A greeting robot's handlebar post, 32 mm across and leaning 7 degrees forward, stands on a 3 mm steel chassis plate; this part guides it down on to its screws and supports its root when someone leans on the bar. Taking as datum the point where the post's axis meets the plate's top, the post ends in a level disc 31 mm across and 6 mm thick, and two upright 3 mm ribs run fore and aft with their inner faces 17.5 mm from the axis, up to 68 mm above the plate. A hand on the bar's end makes up to 44 N m sideways, a moulded cover leaves a radius of 20 mm round the axis up to 110 mm above the plate, and 2,000 are needed a year for dry indoor use.

A plain tube does this job: 35 mm outside with a 1.2 mm wall, in mild steel so that it welds to plate and ribs. Its 32.6 mm bore leaves the post 0.6 mm of play. The post drops in easily, and its own screws, not the socket, take out the slack.

The foot is sawn at 7 degrees to sit level on the plate; the top is square to the axis. It ends 98 mm above the plate, 30 mm above the ribs, which gives the post a long guide inside the cover. If the socket took the whole 44 N m, its section of 1,040 mm³ would see 42 MPa, far below the steel's yield of 235 MPa. The outside width matches the 35 mm between the ribs, so they lie against it for welding. Sawing needs no tooling, and paint goes on after welding.

The part in build123d (millimetres):

```python
"""Post socket. It leads the post to its screws with 0.6 of play, and passes the load of the post's foot from the chassis plate to the ribs.
Z runs up the post's leaning axis, and X forward, square to it; the origin lies on the axis, 122.9 up it from the plate's top.
The heights in POST_AT, WING_Z and SOCKET_TOP are taken from the floor; the "wing" in the names is the chassis plate."""

import math
from build123d import *

POST_LEAN = 7
POST_AT = (221, 0, 189)
PLATE = 3
WING_Z = 64
WING_TOP = WING_Z + PLATE
SOCKET_D = 35
SOCKET_WALL = 1.2
SOCKET_TOP = 165


def tan(degrees):
    return math.tan(math.radians(degrees))


def facing(origin, way):
    return Plane(origin=origin, z_dir=way)


POST = Plane(origin=POST_AT, x_dir=(1, 0, -tan(POST_LEAN)), z_dir=(tan(POST_LEAN), 0, 1))


def bush(outside, inside, length):
    with BuildPart() as part:
        with BuildSketch():
            Circle(outside / 2)
            Circle(inside / 2, mode=Mode.SUBTRACT)
        extrude(amount=length)
    return part.part


def along_post(z):
    return (z - POST_AT[2]) / POST.z_dir.Z


def level_cut(z):
    """The level plane at that height, as the leaning post sees it."""
    return facing((0, 0, along_post(z)), (-tan(POST_LEAN), 0, 1))


d = SOCKET_D
wall = SOCKET_WALL
low = WING_TOP
high = SOCKET_TOP

start = along_post(low - 10)
with BuildPart() as tube:
    add(Pos(0, 0, start) * bush(d, d - 2 * wall, along_post(high) - start))
    split(bisect_by=level_cut(low), keep=Keep.TOP)

result = tube.part
```
